Floor of a small indoor robot; it ties the rails together and carries the electronics. One a year, as light as practical. Positions in mm from the frame's centre, (x right,y rearward).

- Frame 698.5×762; wheels sweep circles 80 across round (±304.8,±336.55).
- Rails on top, 25.4 wide, 5.2 holes every 12.7 from their ends: end rails y±368.3, x to ±247.65; side rails x±336.55, y to ±279.4; long rails x±190.5, y to ±355.6.
- M5 wheel bolts: first two holes at each end of end and side rails.
- Other M5: (190.5,38.1), (190.5,63.5), (±106,288), (±106,332).
- 4.8 rivets for bracket feet: (±12.7,-226), (49.3,-226), (74.7,-226), (-159.7,292.5), (-134.3,292.5).
- M4 pairs, 50 apart along x, about (±262,±190), (±262,±235), (-110,-40), (-20,-40).
- Single M4: (42.5,46), (137.5,256), (-148.5,113), (-21.5,243), (-157,20), (-73,70), (-14.5,-4.5), (14.5,24.5).
- Battery 5.8 kg; its 25 wide strap passes at (±91.5,310).
- A gear, 8 wide and 70 across, turns 0.5 above at (163.7,-82.5); dirt mustn't collect there.

Everything here is a flat pattern of holes, so the pan is one sheet of 6061-T6, 3 mm thick and laser-cut, with no bends.

The outline fills the frame and leaves out the four wheel corners. Each inner corner has a 25 mm radius, which avoids a sharp notch where the rails' loads meet.

Twenty-six rivets on the rails' own hole pitch tie the sheet to all six rails. Holes are 5.2 mm for M5 and rivets, and 4.5 mm for M4.

A plain sheet would weigh 491,000 mm² × 3 mm × 2.7 g/cm³ = 4.0 kg. In the bays without boxes I cut 42 squares set on their corners, which saves about 0.45 kg. Ribs 8.5 mm wide remain between them and run diagonally, so the sheet still braces the frame against racking.

Two slots, 31 × 5 mm, pass the strap. A 20 × 64 mm window under the gear lets dirt fall through.

The model, in CadQuery:

```python
"""Belly pan."""

import math
import cadquery as cq


def pair(distance):
    return -distance, distance


def grid(us, vs):
    return [(u, v) for u in us for v in vs]


PITCH = 12.7
NARROW = 25.4
SHEET = 3
HOLE = 5.2
HOLE_M4 = 4.5
HEX_FLANGE_T = 1.6
GEAR_W = 8
FRAME_X, FRAME_Y = 349.25, 381  # half sizes
CORNER = 101.6  # left free for a wheel module
SIDE_X, END_Y, LONG_X = FRAME_X - PITCH, FRAME_Y - PITCH, 190.5
PAN_RIVETS = grid(pair(SIDE_X), (-177.8, -88.9, 25.4, 114.3)) + grid((-158.75, -44.45, 44.45, 158.75), pair(END_Y)) + grid(pair(LONG_X), (-279.4, -203.2, -101.6, 101.6, 279.4))
DIAMOND, DIAMOND_PITCH = 52, 64  # lightening holes of the pan
INSET = 44.45
MODULES = [(sx * (FRAME_X - INSET), sy * (FRAME_Y - INSET), 90 * k) for k, (sx, sy) in enumerate(((-1, -1), (1, -1), (1, 1), (-1, 1)))]
MODULE_BOLTS = [p for k in (1, 2) for p in ((CORNER - INSET + k * PITCH, PITCH - INSET), (PITCH - INSET, CORNER - INSET + k * PITCH))]
THIN_HUB = 0.5
LIFT_Y = -152.4
REAR = LIFT_Y + NARROW
CROSSBAR_GAP = 31.75
CHAIN_Y = REAR + CROSSBAR_GAP + PITCH
OUTPUT = (CHAIN_Y, 63.5)
GEARBOX_X1 = LONG_X - PITCH
GEARBOX_T = 8
SECOND_X = GEARBOX_X1 - GEARBOX_T - HEX_FLANGE_T - THIN_HUB - GEAR_W
GEAR_WINDOW = (20, 64)
CLIMB_Y = 50.8
CONTROLLER_BOLTS = 50
CONTROLLERS = grid(pair(262), (-235, -190, 190, 235)) + [(-110, -40), (-20, -40)]
BOXES = {"Power hub": ((90, 151), (111, 226, 40)), "Robot controller": ((-85, 178), (143, 146, 35)), "Vision computer": ((-115, 45), (100, 66, 28)), "Gyro": ((0, 10), (45, 45, 13))}
BOX_INSET = 8
BATTERY_Y, BATTERY_SIZE = 310, (181, 76, 167)
PLUG_STAND = (-147, 266.5)
STRAP_W = 25
TRAY_BOLTS, STRAP_SLOTS = grid(pair(106), pair(22)), pair(BATTERY_SIZE[0] / 2 + 1)
STAND_XS = (0, 62)
STAND_Y = -200
STAND_RIVET = 26


def box_screws(size):
    """Two screws across the corners of an electronics box."""
    return [(s * (size[0] / 2 - BOX_INSET), s * (size[1] / 2 - BOX_INSET)) for s in (-1, 1)]


def module_spots(spots):
    places = []
    for x, y, turn in MODULES:
        c, s = math.cos(math.radians(turn)), math.sin(math.radians(turn))
        places += [(x + u * c - v * s, y + u * s + v * c) for u, v in spots]
    return places


m5 = PAN_RIVETS + module_spots(MODULE_BOLTS) + [(x, BATTERY_Y + y) for x, y in TRAY_BOLTS] + [(x + d, STAND_Y - STAND_RIVET) for x, d in grid(STAND_XS, pair(PITCH))]
m5 += [(PLUG_STAND[0] + d, PLUG_STAND[1] + STAND_RIVET) for d in pair(PITCH)] + [(LONG_X, CLIMB_Y + d) for d in pair(PITCH)]
m4 = [(x + d, y) for x, y in CONTROLLERS for d in pair(CONTROLLER_BOLTS / 2)] + [(x + u, y + v) for (x, y), size in BOXES.values() for u, v in box_screws(size)]
bays = grid([k * DIAMOND_PITCH for k in range(-2, 3)], (-322, -322 + DIAMOND_PITCH)) + grid([(k + 0.5) * DIAMOND_PITCH for k in range(-2, 2)], [-322 + DIAMOND_PITCH / 2])
bays += grid([x + d for x in pair(263) for d in pair(DIAMOND_PITCH / 2)], [k * DIAMOND_PITCH for k in range(-2, 3)]) + grid(pair(263), [(k + 0.5) * DIAMOND_PITCH for k in range(-2, 2)])

diamond = cq.Sketch().rect(DIAMOND / math.sqrt(2), DIAMOND / math.sqrt(2), angle=45).vertices().fillet(4)
window = cq.Sketch().rect(*GEAR_WINDOW).vertices().fillet(4)

# sheet with its corners cut away for the wheel modules
pan = (
    cq.Workplane("XY")
    .box(2 * FRAME_X, 2 * FRAME_Y, SHEET, centered=(True, True, False))
    .faces(">Z")
    .workplane(origin=(0, 0, 0))
    .rect(2 * FRAME_X, 2 * FRAME_Y, forConstruction=True)
    .vertices()
    .rect(2 * CORNER, 2 * CORNER)
    .cutBlind(-SHEET)
)
pan = pan.edges("|Z and (<X or >X or <Y or >Y)").fillet(3)
pan = (
    pan.edges("|Z")
    .filter(lambda e: abs(e.Center().x) < FRAME_X - CORNER + 1 and abs(e.Center().y) < FRAME_Y - CORNER + 1)
    .fillet(25)
)

result = (
    pan.faces(">Z")
    .workplane(origin=(0, 0, 0))
    .pushPoints(bays)
    .placeSketch(diamond)
    .cutBlind(-SHEET)
    .pushPoints(grid(STRAP_SLOTS, [BATTERY_Y]))
    .slot2D(STRAP_W + 6, 5, 90)
    .cutBlind(-SHEET)
    .pushPoints([(SECOND_X + GEAR_W / 2, OUTPUT[0])])
    .placeSketch(window)
    .cutBlind(-SHEET)
    .pushPoints(m5)
    .hole(HOLE)
    .pushPoints(m4)
    .hole(HOLE_M4)
)
```
